A drone's hollow arm is open underneath, and this cover closes it, keeps the wires in and shows a lamp to the ground. Measure from the arm's hinge axis, x towards the motor, with z = 0 at the neck's underside.

The neck is 7 mm wide with a 4.3 mm wide channel; the arm's lower edge there is at z = 1.3. The beam spans y = −5.2 to +3.65 and starts at a slanted step, from x = 7.0 on its +y side to x = 13.8 on its −y side. Its underside drops between x = 14 and 17; from there its edge is at z = 0.7 and its finished underside at z = −0.4. Keep clear of a 5 mm radius round the hinge, and end before the motor pod's wall at x = 55.3.

Two bosses for 1.4 mm thread-forming screws end at z = 2.0, at x = 22 and 42, y = −1.2. The lamp's lens has a 3.2 mm stem, 1.3 mm long, under a 4.8 mm flange; its centre is x = 50.2, y = −0.7, and its tip should be flush.

Loads are only handling and knocks. 60,000 a year.

Nothing heavy bears on this piece, so it is a thin PC-ABS moulding that follows the arm's outline: 1.3 mm thick up to the drop in the underside and 1.1 mm beyond it. It stops 0.2 mm short of the pod's wall and is cut round to clear the hinge.

The screw heads would stand out underneath, where a hand grips the arm, so each head sinks into a well 3 mm wide and 1.4 mm deep. A thicker boss round the well leaves 1 mm of plastic under the head and meets the arm's boss at z = 2.0.

At the neck a small spigot, 4.1 mm wide and 0.4 mm high, enters the 4.3 mm channel and keeps that end from shifting sideways.

The lens drops into a 3.3 mm hole from inside. A boss raises the wall there to 1.3 mm, the stem's length, so the tip ends flush and the flange cannot fall through.

CAD program (CadQuery, mm):

```python
"""Front right cover."""

import math
import cadquery as cq

WALL = 1.1  # shells
THIN = 1.0  # arms and ribs
DRAFT = 1.0
PLAY = 0.2  # between mouldings that move or come apart
SMALL = {"clear": 1.6, "well": 3.0}
ROTOR_X, ROTOR_Y = 78, -55
HINGE_X, HINGE_Y = 22.2, -22
REACH = math.hypot(ROTOR_X - HINGE_X, ROTOR_Y - HINGE_Y)
EYE_ROOM = 5.0
NECK_H, NECK_HALF = 5, 3.5
EYE_PLATE = 1.3
NECK_WALL = 1.35
BEAM_SIDES = (-3.65, 5.2)
BEAM_BOTTOM = -0.4
STEP = (7.0, 13.8)  # where the beam starts, on its outer and inner side
RAMP = (14.0, 17.0)  # the underside drops from the neck to the beam
POD_R = 9.2
COVER_SCREWS, COVER_SCREW_Y, COVER_WELL = (22, 42), 1.2, 1.4
LAMP_FROM_MOTOR, LAMP_Y = 14.6, 0.7
LAMP_LENS = (3.2, 1.3)
LAMP_FLANGE = 4.8


def lean(height, draft=DRAFT):
    return abs(height) * math.tan(math.radians(draft))


def post(x, y, d, z0, z1, draft=DRAFT):
    """A boss or core pin that has its diameter at z0 and widens toward z1."""
    way = cq.Vector(0, 0, math.copysign(1, z1 - z0))
    return cq.Workplane(
        obj=cq.Solid.makeCone(d / 2, d / 2 + lean(z1 - z0, draft), abs(z1 - z0), cq.Vector(x, y, z0), way)
    )


# The bar that runs from the eye into the beam
low, top = NECK_HALF - lean(-6, DRAFT * 0.6), NECK_HALF - lean(NECK_H, DRAFT * 0.6)
neck = (
    cq.Workplane("YZ")
    .polyline([(-low, -6), (low, -6), (top, NECK_H), (-top, NECK_H)])
    .close()
    .extrude(RAMP[1] + 2)
)

# The foot of the beam, from its slanted step, with draft on its sides and on the step
base_z = -1.0
outer, inner = BEAM_SIDES
run, width = STEP[1] - STEP[0], inner - outer
step_shift = lean(NECK_H - 0.4 - base_z) * math.hypot(run, width) / width


def step_x(y):
    return STEP[0] + run * (y - outer) / width - step_shift


y0, y1 = outer - lean(base_z), inner + lean(base_z)
beam = (
    cq.Workplane("XY", origin=(0, 0, base_z))
    .polyline([(step_x(y0), y0), (REACH, y0), (REACH, y1), (step_x(y1), y1)])
    .close()
    .extrude(4, taper=DRAFT)
)

# The plate follows the arm's belly line
end_x = REACH - POD_R - 0.3 - PLAY
ramp = [x + 0.3 * WALL for x in RAMP]
plate = (
    cq.Workplane("XZ")
    .polyline([
        (0, 0),
        (RAMP[0], 0),
        (RAMP[1], BEAM_BOTTOM),
        (end_x, BEAM_BOTTOM),
        (end_x, BEAM_BOTTOM + WALL),
        (ramp[1], BEAM_BOTTOM + WALL),
        (ramp[0], EYE_PLATE),
        (0, EYE_PLATE),
    ])
    .close()
    .extrude(10, both=True)
)
cover = plate.intersect(beam.union(neck))
cover = cover.cut(post(0, 0, 2 * EYE_ROOM + 0.1, -7, NECK_H, 0.6 * DRAFT))

# spigot in the arm's neck
spigot = (
    cq.Workplane("XY", origin=(EYE_ROOM + 2.2, 0, 1))
    .rect(1.6, 2 * (NECK_HALF - NECK_WALL) - PLAY)
    .extrude(EYE_PLATE + 0.4 - 1, taper=DRAFT)
)
cover = cover.union(spigot)

# Screw bosses with their wells
z = BEAM_BOTTOM
for x in COVER_SCREWS:
    cover = cover.union(post(x, COVER_SCREW_Y, SMALL["well"] + 1.6, z + COVER_WELL + THIN, z))
    cover = cover.cut(post(x, COVER_SCREW_Y, SMALL["well"], z + COVER_WELL, z - 2))
screw_holes = (
    cq.Workplane("XY", origin=(0, 0, z - 1))
    .pushPoints([(x, COVER_SCREW_Y) for x in COVER_SCREWS])
    .circle(SMALL["clear"] / 2)
    .extrude(5)
)
cover = cover.cut(screw_holes)

# Lamp seat
lamp_x = REACH - LAMP_FROM_MOTOR
cover = cover.union(post(lamp_x, LAMP_Y, LAMP_FLANGE + 0.6, z + LAMP_LENS[1], z))
lamp_hole = (
    cq.Workplane("XY", origin=(lamp_x, LAMP_Y, z - 2))
    .circle((LAMP_LENS[0] + 0.1) / 2)
    .extrude(6)
)
cover = cover.cut(lamp_hole)

result = cover.mirror("XZ")
```
